The operator's side of a robot's control panel is one sheet carrying a touch screen, an emergency stop and a start button.

Datum: midway between the two posts, with heights from the floor. The posts are 40 mm wide, centred 498 mm to either side. Two rails join them, from 1,335 to 1,375 mm and from 1,836 to 1,876. M4 threads wait in the posts at 1,450 and 1,846 mm, and in the upper rail at the middle, at 1,856.

The screen's body is 272 x 200 mm and passes through the sheet from the operator's side. Its bezel covers 304 x 224 mm and has M4 threads 144 mm to either side and 80 mm above and below its middle. The screen should be near eye level, between 1,550 and 1,700 mm. The buttons are standard 22 mm units, the stop with a 40 mm head, and must be easy to hit below the screen. 150 a year.

A flat sheet is enough, because posts and rails behind it make the frame. It is 2 mm DC01, laser-cut with all its openings in one pass, 1,016 mm wide and 541 high, so it covers both rails fully and reaches 10 mm past the posts' centre lines.

The screen's middle sits at 1,632 mm. Its opening is 274 x 202 mm, 1 mm of play on each side, and the bezel hides the edge and the four 4.5 mm screw holes.

The buttons stand at 1,437 mm in 22.5 mm holes, 175 mm apart, so a hand going for the stop does not catch the start. The stop's head keeps 63 mm below the bezel. At that height a push lands 62 mm above the lower rail, which backs the sheet. Five 4.5 mm holes take the panel screws.

The model, in FreeCAD:

```python
"""Panel sheet."""

import FreeCAD as App
import Part
from FreeCAD import Vector


def grid(xs, ys):
    return [(x, y) for x in xs for y in ys]


def both(value):
    return -value, value


CLEAR = {3: 3.4, 4: 4.5, 5: 5.5, 6: 6.6, 8: 9, 10: 11, 12: 13.5, 16: 17.5, 20: 22}
EDGE_BREAK = 0.25  # on the cut edges that a hand meets, where the piece is too large for the tumbler
CONDUIT_THREAD = 36
SHEET = 2
POST_X = 498
POST_W = 40
PANEL_TOP = 1876
PANEL_LOW = 1335
PANEL_SCREWS = grid(both(POST_X), (1450, 1846)) + [(0, PANEL_TOP - POST_W / 2)]
SCREEN_AT, SCREEN, SCREEN_SCREWS = (25, 1632), (272, 200), grid(both(144), both(80))
BUTTONS = grid((25, 200), (1437,))


def upright(edge):
    return abs(edge.CenterOfMass.z - SHEET / 2) < SHEET / 4


def rounded_plate(center, width, height, radius):
    corner = Vector(center[0] - width / 2, center[1] - height / 2, 0)
    plate = Part.makeBox(width, height, SHEET, corner)
    return plate.makeFillet(radius, [e for e in plate.Edges if upright(e)])


def circles(d, points=((0, 0),)):
    return [Part.makeCylinder(d / 2, SHEET, Vector(x, y, 0)) for x, y in points]


def break_edges(piece, size, covered=CONDUIT_THREAD):
    """Chamfers the sharp outside edges; holes up to the diameter covered lie under screws, glands and fittings. A size of 0 leaves the piece as cut."""
    if not size:
        return piece
    hidden = lambda edge: edge.isClosed() and edge.Curve.Radius <= covered / 2
    return piece.makeChamfer(size, [e for e in piece.Edges if not upright(e) and not hidden(e)])


sheet = rounded_plate((0, (PANEL_LOW + PANEL_TOP) / 2), 2 * POST_X + 20, PANEL_TOP - PANEL_LOW, 3)
cuts = [rounded_plate(SCREEN_AT, SCREEN[0] + 2, SCREEN[1] + 2, 2)]
cuts += circles(CLEAR[4], [(SCREEN_AT[0] + x, SCREEN_AT[1] + z) for x, z in SCREEN_SCREWS])
cuts += circles(22.5, BUTTONS)  # IEC 60947-5-1 mounting holes
cuts += circles(CLEAR[4], PANEL_SCREWS)
sheet = sheet.cut(cuts)
sheet = break_edges(sheet, EDGE_BREAK)

result = sheet
Part.show(result)
```
